Front and side guard round the magnet coils of an etch chamber. Datum: the chamber's axis and the guard's lower edge, in mm.

- Coils and their clamps reach 225.5 from the axis at the front and on both sides.
- Two brackets on the front diagonals offer flat faces 266 from the axis, with fixing points at heights 73 and 210.
- A top rim rests at height 222. Its side flanges hang outside the guard, with inner faces 237.3 from the axis, and its bends there have a 3 mm inside radius.
- A rear guard takes over 125.5 behind the axis.
- A removable panel, 238 wide, covers heights 72 to 225 in front. Its four studs snap into grommets for 12 mm holes, at 110 either side and heights 82 and 208.
- Behind that panel, a window at height 137 and a gauge port at 168 need hand access.
- Fitted from the front. Loads: knocks and leaning.
- 200 a year.

The guard must wrap three sides of the coils closely and still give access to the window and gauge port. One strip of 1.9 mm 5052-H32, laser cut, bent four times by 45° and powder coated, does this without a joint. The inside bend radius equals the thickness, which this alloy takes without cracking.

- **Shape:** 474 mm wide outside. The 45° corners lie flat on the brackets, where two M4 screws hold each. The front wall clears the coil clamps by 7.6 mm and the side walls by 9.6 mm.
- **Sides:** they run to 125 mm behind the axis and leave a 0.5 mm seam to the rear guard. Being open at the back, the piece slides on from the front.
- **Top edge:** cut 3.5 mm lower along the sides, because the rim's inside bends would otherwise sit on it.
- **Access opening:** 190 x 108 mm, from height 92 to 200 mm, with 6 mm corners. The four 12 mm grommet holes lie outside it, under the panel.

The part in CadQuery (millimetres):

```python
"""Shroud front."""

from math import sqrt
import cadquery as cq

BOTH = (-1, 1)
THIN, THICK = 1.9, 3.04  # the two sheet gauges
SHROUD_X = 237
SHROUD_Y = 235
SHROUD_CORNER = 268
SHROUD_H = 225
SHROUD_SEAM = 125
WALL_SCREWS_Z = (73, 210)
PANEL_STUDS = [(s * 110, z) for s in BOTH for z in (82, 208)]
GROMMET_HOLE = 12
CLEARANCE = {3: 3.4, 4: 4.5, 5: 5.5, 6: 6.6, 8: 9, 10: 11}

CORNERS = (-135, -45)
WALL_H = SHROUD_H - THICK
RIM_ROOM = 3.5


def shroud_body(inset, seam):
    """The filled shape of the shroud front, inset from its outside, up to the seam."""
    x, y, both = SHROUD_X - inset, SHROUD_Y - inset, (SHROUD_CORNER - inset) * sqrt(2)
    half = [(x, seam), (x, x - both), (both - y, -y)]
    return (
        cq.Workplane("XY")
        .polyline(half + [(-a, b) for a, b in half[::-1]])
        .close()
        .extrude(WALL_H)
        .edges("|Z and (not >Y)")
        .fillet(2 * THIN - inset)
    )


def make_shroud_front():
    front = shroud_body(0, SHROUD_SEAM).cut(shroud_body(THIN, SHROUD_SEAM + 10))

    # room for the rim's bends
    bend_y = (SHROUD_CORNER - THIN / 2) * sqrt(2) - (SHROUD_X - THIN / 2)
    rim_z = WALL_H - RIM_ROOM / 2
    front = front.cut(
        cq.Workplane("XY", origin=(0, 0, rim_z))
        .pushPoints([(s * SHROUD_X, 0) for s in BOTH])
        .box(10, 2 * bend_y, RIM_ROOM)
    )
    for turn, s in zip(CORNERS, BOTH):
        room = cq.Workplane("XY").box(20, 20, RIM_ROOM).translate((SHROUD_CORNER, s * 67, rim_z))
        screws = (
            cq.Workplane("YZ", origin=(SHROUD_CORNER, 0, 0))
            .pushPoints([(0, z) for z in WALL_SCREWS_Z])
            .circle(CLEARANCE[4] / 2)
            .extrude(5, both=True)
        )
        for tool in (room, screws):
            front = front.cut(tool.rotate((0, 0, 0), (0, 0, 1), turn))

    window = (
        cq.Workplane("XY")
        .box(190, 10, 200 - 92)
        .edges("|Y")
        .fillet(6)
        .translate((0, -SHROUD_Y, (92 + 200) / 2))
    )
    grommets = (
        cq.Workplane("XZ", origin=(0, -SHROUD_Y, 0))
        .pushPoints(PANEL_STUDS)
        .circle(GROMMET_HOLE / 2)
        .extrude(5, both=True)
    )
    return front.cut(window).cut(grommets)


result = make_shroud_front()
```
